- Holds a 45 g camera and its bracket to a motorcycle's painted panel.
- Upper neighbour: a flat plastic foot, 36 x 27 mm with 2.2 mm corner radii. Two screw slots, 7.3 x 2.7 mm, and two pockets, 6 x 1.6 mm, open in its underside. Nothing may show beyond its edge.
- Lower neighbour: the panel, up to 0.3 mm out of flat under the foot.
- Worst load: a short 20 N tug on the camera's cable, from any side, 37 mm above the panel.
- The rider applies it once, by hand and without tools.
- It may add up to 2 mm of height.
- Rain, sun, vibration, -10 to +60 C.
- Yearly need: 50,000.

A thin film tape would touch an uneven panel only at its high spots, so I take double-sided acrylic foam tape. The sheet is 1 mm thick with its liner on, and the foam can give where the panel is 0.3 mm high.

The pad is 35 x 26 mm with 1.7 mm corners, 0.5 mm inside the foot all round, so that nothing shows. The cutting and the laying-on can each be a few tenths of a millimetre out, and on a pad of the foot's own size all of that would stand out beyond the foot. The pad is laid on the foot in a nest, to keep the two errors together within the 0.5 mm.

Across the short side, the worst load gives 20 x 37 = 740 N mm, and 740 / (35 x 26² / 6) = 0.19 MPa at the edge. Along the long side it gives 740 / (26 x 35² / 6) = 0.14 MPa, so a tug towards a corner gives up to √(0.19² + 0.14²) = 0.24 MPa there. The foot's slots and pockets take 6% of the area and bring this to about 0.25 MPa. I expect this kind of tape to bear that for a moment, but it is to be tested.

It is cut from the roll with a steel-rule die. One plain outline with round corners and no holes keeps the die simple and leaves no narrow webs to tear when the liner is peeled.

The part in FreeCAD (millimetres):

```python
"""Adhesive pad."""

import FreeCAD as App
import Part
from FreeCAD import Vector

BASE_L = 36
BASE_W = 27
BASE_R = 2.2
PAD_T = 1
PAD_INSET = 0.5  # inside the foot all round, for the errors of cutting and laying-on

# foam tape and its liner as one sheet
length = BASE_L - 2 * PAD_INSET
width = BASE_W - 2 * PAD_INSET
pad = Part.makeBox(length, width, PAD_T, Vector(-length / 2, -width / 2, 0))
corners = [e for e in pad.Edges if e.BoundBox.XLength < 0.01 and e.BoundBox.YLength < 0.01]
pad = pad.makeFillet(BASE_R - PAD_INSET, corners)

result = pad
Part.show(result)
```
